A gripper needs an "open" signal from an 8 mm inductive switch fixed at X 34.5, and this target on the jaw must come under it only when the jaw has moved 4 mm outward. With X from the gripper's centre, jaw closed, and Z from an M2 setting screw's axis, the switch's face is at Z 3.6 and the guide's roof at Z 3. The jaw has a dovetail groove, 12.7 wide at its base at Z −2.7, flanks 76°, open at X 40 and ending in a half-round centred at X 28.5; a 3.6 mm spring from a seat at X 22 pushes the target outward, the screw with its 3.8 mm head holds it, and an M3 screw at X 37.2, Z −0.9 locks it. The target's inner face must be adjustable between X 25 and 28.5. Loads are a few newtons, amid dust, and 800 are wanted yearly.

The signal point lies deep in the groove, but the lock screw sits near its mouth, so the piece becomes a short flag with a long low tail. Steel suits the switch; the free-cutting grade is drilled, milled from both ends and blackened.

The flag is 4.5 long and 5.4 high. With its inner face at X 26 it ends at 30.5 when closed, just at the switch's edge, and lies at 30 to 34.5 when open, 0.9 mm below the switch. Its 6.6 mm width lets it enter the half-round end of the groove.

The tail is only 3.2 high and passes 3.1 mm under the switch. It makes the piece 13.5 long, so the lock screw always finds a flank. At that height the screw's hole opens at the top into a trough, and the screw head's counterbore leaves 0.5 mm below it. A seat 4 mm deep in the flag leaves the spring room at the innermost setting.

The part in build123d (millimetres):

```python
"""Open cam. Origin: the setting screw's axis, on the flag's inner face. The tail passes 3 mm under the switch, out of its range."""

from math import radians, tan
from build123d import *

DOVETAIL_WIDTH, DOVETAIL_ANGLE, DOVETAIL_Z = 12.7, 76, 10.8
CAM_HEIGHT = 5.4
CAM_PLAY = 0.1
OPEN_CAM_LENGTH, FLAG_LENGTH, FLAG_WIDTH = 13.5, 4.5, 6.6  # only the flag reaches up to the switch
TAIL_HEIGHT, FLAG_SEAT_DEPTH = 3.2, 4
CAM_SCREW_Z, CAM_HOLE_D, CAM_CBORE_D, CAM_CBORE_DEPTH = 13.5, 2.4, 4.4, 2.4  # for ISO 4762 M2: hole to ISO 273, counterbore to DIN 974-1
CAM_SEAT_D = 4
DOVETAIL_SLOPE = tan(radians(90 - DOVETAIL_ANGLE))
HANGING = (Align.CENTER, Align.CENTER, Align.MAX)


def mouths(points, outward):
    """Hole mouths on a face that looks along outward."""
    return Locations(*[Plane(origin=p, z_dir=outward).location for p in points])


def flat_hole(d, depth):
    Cylinder(d / 2, depth, align=HANGING, mode=Mode.SUBTRACT)


CAM_LOW = DOVETAIL_Z - CAM_SCREW_Z


def cam_section(height=CAM_HEIGHT):
    """Across the jaw, about the setting screw."""
    wide = (DOVETAIL_WIDTH - CAM_PLAY) / 2
    narrow = wide - height * DOVETAIL_SLOPE
    return [(-wide, CAM_LOW), (wide, CAM_LOW), (narrow, CAM_LOW + height), (-narrow, CAM_LOW + height)]


with BuildPart() as cam:
    with BuildSketch(Plane.YZ):
        with Locations((0, CAM_LOW)):
            Rectangle(FLAG_WIDTH, CAM_HEIGHT, align=(Align.CENTER, Align.MIN))
    extrude(amount=FLAG_LENGTH)
    with BuildSketch(Plane.YZ.offset(FLAG_LENGTH)):
        Polygon(*cam_section(TAIL_HEIGHT), align=None)
    extrude(amount=OPEN_CAM_LENGTH - FLAG_LENGTH)
    with mouths([(OPEN_CAM_LENGTH, 0, 0)], (1, 0, 0)):
        flat_hole(CAM_HOLE_D, OPEN_CAM_LENGTH)
        flat_hole(CAM_CBORE_D, CAM_CBORE_DEPTH)
    with mouths([(0, 0, 0)], (-1, 0, 0)):
        flat_hole(CAM_SEAT_D, FLAG_SEAT_DEPTH)

result = cam.part
```
